A 120 V microswitch is bolted to an earthed steel wall, and its terminals stand only 3 mm off the steel. Something has to insulate them without moving the switch noticeably.

Measure from the lower switch screw, x to the right and z up. The second M3 screw is at (22.2, 10.3). Both pass through vertical slots in the wall, in which the switch is set up to 1 mm higher or lower; the places here are for mid-slot. The wall runs from x -22 to 28 and ends at z 17.5. The switch's body covers x -3 to 25, z -3 to 13. One terminal points left, to x -11 at z 4. The other points down at x 20, to z -10.9.

An earth nut with a 10 mm flange sits at (8, -15.5) and must clamp on bare steel. Air inside the case may reach 85 °C. The mixer is built 10,000 times a year.

A film is enough here, since it only has to keep live metal from steel. I take 0.25 mm PET, cut on a steel-rule die, which is a cheap tool for a flat piece with round corners.

It is as wide as the wall, 50 mm, and 26 mm high, flush with the wall's top. Two 3.2 mm holes let the switch's own screws hold it, so it needs no adhesive.

The lower edge is set by the earth nut. Its flange reaches up to z -10.5, and the film stops 2 mm above that, to stay out from under the nut. A gap of 1 mm would be too little: the film goes down with the switch, by 1 mm in the slots and up to 0.4 mm more through play in the holes, so it could get 0.4 mm under the flange and spoil the earth's clamping. With 2 mm, 0.6 mm is left at the lowest setting, which also covers the error of a steel-rule die, commonly 0.25 mm. The cost is that the last 2.4 mm of the downward terminal faces bare steel across 3 mm of air. That terminal therefore needs an insulated connector, and the gap must be checked in the safety test.

The model, in FreeCAD:

```python
"""Switch shield. Insulates the touch switch's terminals from the upright, which is the brief's steel wall.

Drawn flat in the product's coordinates: x to the right, the brief's z along y. The lower switch screw, the brief's datum, is at (1.9, 93.5).
"""

import FreeCAD as App
import Part
from FreeCAD import Vector

PLATE_T = 2
UPRIGHT_X, UPRIGHT_TOP = (-20, 30), 111
ARM_Z = 116
SWITCH_HOLES = [(-11.1, 5.15), (11.1, -5.15)]
SWITCH_GAP = 0.2
LEVER_AT = (-11.5, 8.2)
LEVER_L = 25
LEVER_TILT = 6.9
ROLLER_D = 4.8
ROLLER_RISE = 3.6
SHIELD_H = 26  # clears the earth nut even with the switch at its lowest
SHIELD_T = 0.25
LEVER_SEAT = App.Placement(Vector(*LEVER_AT, 0), App.Rotation(Vector(0, 0, 1), LEVER_TILT))  # this and the roller: in the switch
ROLLER_AT = LEVER_SEAT.multVec(Vector(LEVER_L, ROLLER_RISE, 0))
SWITCH_SEAT = Vector(round(ROLLER_AT.x), ARM_Z - SWITCH_GAP - ROLLER_D / 2 - ROLLER_AT.y, 0)  # the product's x and z


def upright_outline(bottom):
    """The upright in the product's x and z, from bottom up."""
    left, right = UPRIGHT_X
    shoulder = UPRIGHT_TOP - PLATE_T
    up = Vector(0, 0, 1)
    return Part.Face(Part.Wire([
        Part.makeLine(Vector(left, bottom, 0), Vector(right, bottom, 0)),
        Part.makeLine(Vector(right, bottom, 0), Vector(right, shoulder, 0)),
        Part.makeCircle(PLATE_T, Vector(right - PLATE_T, shoulder, 0), up, 0, 90),
        Part.makeLine(Vector(right - PLATE_T, UPRIGHT_TOP, 0), Vector(left + PLATE_T, UPRIGHT_TOP, 0)),
        Part.makeCircle(PLATE_T, Vector(left + PLATE_T, shoulder, 0), up, 90, 180),
        Part.makeLine(Vector(left, shoulder, 0), Vector(left, bottom, 0)),
    ]))


def switch_screws():
    # the switch's x runs against the product's
    return [SWITCH_SEAT + Vector(-x, y, 0) for x, y in SWITCH_HOLES]


bottom = UPRIGHT_TOP - SHIELD_H
shield = upright_outline(bottom).extrude(Vector(0, 0, SHIELD_T))
bottom_corners = [
    e for e in shield.Edges
    if e.BoundBox.ZLength > SHIELD_T / 2 and abs(e.CenterOfMass.y - bottom) < 0.01
]
shield = shield.makeFillet(PLATE_T, bottom_corners)
for p in switch_screws():
    shield = shield.cut(Part.makeCylinder(1.6, SHIELD_T + 2, p - Vector(0, 0, 1)))

result = shield
Part.show(result)
```
